- Closes the top of a spring-loaded lock pin's bore, guides the pin and limits its lift.
- Datum: the flat top of an aluminium boss; down is negative.
- Boss: M12 thread, 13 deep, with a mouth recess 12.5 across and 2.5 deep for a 9.5 × 1.8 O-ring.
- Pin: stainless steel, 5.94 mm where it passes through. A 7.6 mm shoulder on it rests at −15 and must be stopped after 5 mm of lift.
- Spring: 7.8 inside, 9.8 outside, pushing up against this part with 13 to 24 N.
- The pin's button comes down to +16.
- Water must not pass, either along the pin or round the thread.
- Worked by fingers, in a chamber that can flood.
- Yearly need: 400.

A small threaded bush with a sliding bore is a turning job, and free-cutting brass C360 runs well on a stainless pin without seizing in the aluminium thread.

The shank reaches 10 mm down. Its end face is both the spring's seat and the stop: the pin's shoulder meets it after exactly 5 mm. The 6.1 mm bore guides the pin along the 17 mm of the part, broken only by an O-ring groove.

Two O-rings close the two ways in. One sits in a groove inside the head, round the pin. The other lies on a 9.6 mm neck under the head, in the boss's recess, which also gives the M12 thread its run-out.

The head is 20 mm across and 7 high, with two flats 17 mm apart for a spanner. That leaves 9 mm under the button for the fingers.

The model, in OpenSCAD:

```openscad
// Pin guide.

$fn = 96;

GUIDE_HEAD = 7;
GUIDE_FLATS = 17;
GUIDE_BORE = 6.1;
PIN_SEAL_Z = 4;
GUIDE_NECK = 9.6;
LOCK_GUIDE_L = 10;
CORD_GROOVE = [1.4, 2.5];  // ISO 3601-2: depth and width in a round, for an O-ring with a 1.8 cord
LOCK_BORE = 6;

HEAD_R = 10;
HEAD_ROUND = 1;
eps = 0.01;


module bore(d, start, end) {
    translate([0, 0, start])
        cylinder(d = d, h = end - start);
}


module bore_groove(d, level, cord_groove) {
    depth = cord_groove[0];
    width = cord_groove[1];
    bore(d + 2 * depth, level - width / 2, level + width / 2);
}


// Half section of (radius, z) points
module body() {
    rotate_extrude()
        polygon(concat(
            [
                [0, -LOCK_GUIDE_L],
                [5, -LOCK_GUIDE_L],
                [6, 1 - LOCK_GUIDE_L],  // M12
                [6, -3],
                [GUIDE_NECK / 2, -3],
                [GUIDE_NECK / 2, 0],
                [HEAD_R, 0]
            ],
            [for (i = [0 : 24])
                let (a = 90 * i / 24)
                [HEAD_R - HEAD_ROUND + HEAD_ROUND * cos(a),
                 GUIDE_HEAD - HEAD_ROUND + HEAD_ROUND * sin(a)]],
            [[0, GUIDE_HEAD]]
        ));
}


difference() {
    body();

    // Flats across the head
    for (side = [-1, 1])
        translate([0, side * (GUIDE_FLATS / 2 + 2), GUIDE_HEAD / 2])
            cube([20, 4, GUIDE_HEAD + 2 * eps], center = true);

    bore(GUIDE_BORE, -LOCK_GUIDE_L - eps, GUIDE_HEAD + eps);
    bore_groove(LOCK_BORE, PIN_SEAL_Z, CORD_GROOVE);
}
```
